We need the backing plate of a suction cup for lifting glass. A rubber pad is cured onto it. Datum: the holder's face, z = 0, glass toward -z.

- Holder: an M16 x 1.5 stem on the axis, or a flange with four tapped M5 holes on a 37 mm circle, one at 0°. Screws enter from the glass side. Their heads (8.5 x 5 mm) sit on 9 x 1 mm sealing washers, within the plate, with 1.5 mm of rubber around each washer. The holder's fasteners shut all five holes: with the stem, sealant on its thread and nuts on the four screws; with the flange, its four screws and an M16 x 1.5 taper plug, 8 mm long, put in from the glass side.
- At 0°, 53 mm out: an R1/8 fitting, 6 mm in from the back, and a G1/8 strainer, 3.5 mm in from the front. They must not touch.
- Pad: 205 mm across the shoulder, 230 mm at the lip. Its mould shuts on bare metal at 180 mm diameter, z = -3, and has a 148 mm opening for the mounting face.

Pull reaches 1,885 N over a 200 mm circle. Limit 0.8 kg, airtight; 2,000 a year.

Two threaded parts meet in one hole, and they set the thickness: 6 + 3.5 mm, plus 1.5 mm between them, makes 11 mm. That also gives the M16 thread six full turns.

In aluminium 6061-T6 the plate weighs 0.71 kg; steel would make it 2.1 kg. Rolled stock is free of the pores that could leak in a casting. The disc is turned on both sides, then drilled and tapped.

Washer and screw head need 6 mm, so the counterbores are 6 mm deep and leave 5 mm of metal. They are 12 mm across to take the washer and its rubber.

The 147 mm mounting face enters the mould's opening with 0.5 mm a side. Outside the 180 mm shut-off, a rim 190 mm across and 5 mm thick lies 3 mm lower, so the rubber can wrap over it. Its edges have a 1.5 mm radius, because sharp ones would cut into flexing rubber.

The model, in FreeCAD:

```python
"""Plate."""

import math

import FreeCAD as App
import Part
from FreeCAD import Vector

STEP_D = 147                # mounting face
STEP_H = 3
FLANGE_D = 180              # the metal is bare out to here
PLATE_T = 11
RIM_D = 190                 # edge buried in the rubber
RIM_T = 5
RIM_R = 1.5                 # the rubber wraps the rim and flexes round these edges
EDGE = 0.3                  # chamfer on the turned edges
CORNER_R = 0.4              # in the turned inside corners
STUD_D = 16
STUD_MOUTH = 17.5
BOLTS, BOLT_PCD = 4, 37
BOLT_HOLE = 5.5                                 # clearance for M5, ISO 273
BOLT_MOUTH = 7
RECESS_D, RECESS_DEPTH = 12, 6                  # counterbore with a bare metal floor; seal and screw head end flush with the underside
PORT_R = 53
PORT_D = 9.728
PORT_MOUTH = 10.4
FLANGE_Z = -STEP_H
RIM_Z = RIM_T - PLATE_T


def circles(shape, diameter, *levels):
    """The circular edges of a shape with that diameter at those heights."""
    return [e for e in shape.Edges
            if isinstance(e.Curve, Part.Circle)
            and abs(2 * e.Curve.Radius - diameter) < 1e-3
            and any(abs(e.Curve.Center.z - z) < 1e-3 for z in levels)]


def bolt_spots(z):
    """The bolt centres at height z."""
    angles = [2 * math.pi * i / BOLTS for i in range(BOLTS)]
    return [Vector(BOLT_PCD / 2 * math.cos(a), BOLT_PCD / 2 * math.sin(a), z) for a in angles]


def plate_outside():
    """The plate's turned outside and its counterbores, before the through holes."""
    rim = Part.makeCylinder(RIM_D / 2, RIM_T, Vector(0, 0, -PLATE_T))
    flange = Part.makeCylinder(FLANGE_D / 2, FLANGE_Z - RIM_Z, Vector(0, 0, RIM_Z))
    step = Part.makeCylinder(STEP_D / 2, STEP_H, Vector(0, 0, FLANGE_Z))
    plate = rim.fuse(flange).fuse(step).removeSplitter()
    plate = plate.makeChamfer(EDGE, circles(plate, STEP_D, 0))
    plate = plate.makeFillet(RIM_R, circles(plate, RIM_D, RIM_Z, -PLATE_T))
    plate = plate.makeFillet(CORNER_R, circles(plate, STEP_D, FLANGE_Z) + circles(plate, FLANGE_D, RIM_Z))
    for spot in bolt_spots(-PLATE_T):
        plate = plate.cut(Part.makeCylinder(RECESS_D / 2, RECESS_DEPTH, spot))
    return plate.makeChamfer(EDGE, circles(plate, RECESS_D, -PLATE_T))


plate = plate_outside()
plate = plate.cut(Part.makeCylinder(STUD_D / 2, PLATE_T, Vector(0, 0, -PLATE_T)))
for spot in bolt_spots(-PLATE_T):
    plate = plate.cut(Part.makeCylinder(BOLT_HOLE / 2, PLATE_T, spot))
plate = plate.cut(Part.makeCylinder(PORT_D / 2, PLATE_T, Vector(PORT_R, 0, -PLATE_T)))

# 90 degree countersinks
plate = plate.makeChamfer((STUD_MOUTH - STUD_D) / 2, circles(plate, STUD_D, 0, -PLATE_T))
plate = plate.makeChamfer((BOLT_MOUTH - BOLT_HOLE) / 2, circles(plate, BOLT_HOLE, 0))
plate = plate.makeChamfer((PORT_MOUTH - PORT_D) / 2, circles(plate, PORT_D, 0, -PLATE_T))

result = plate
Part.show(result)
```
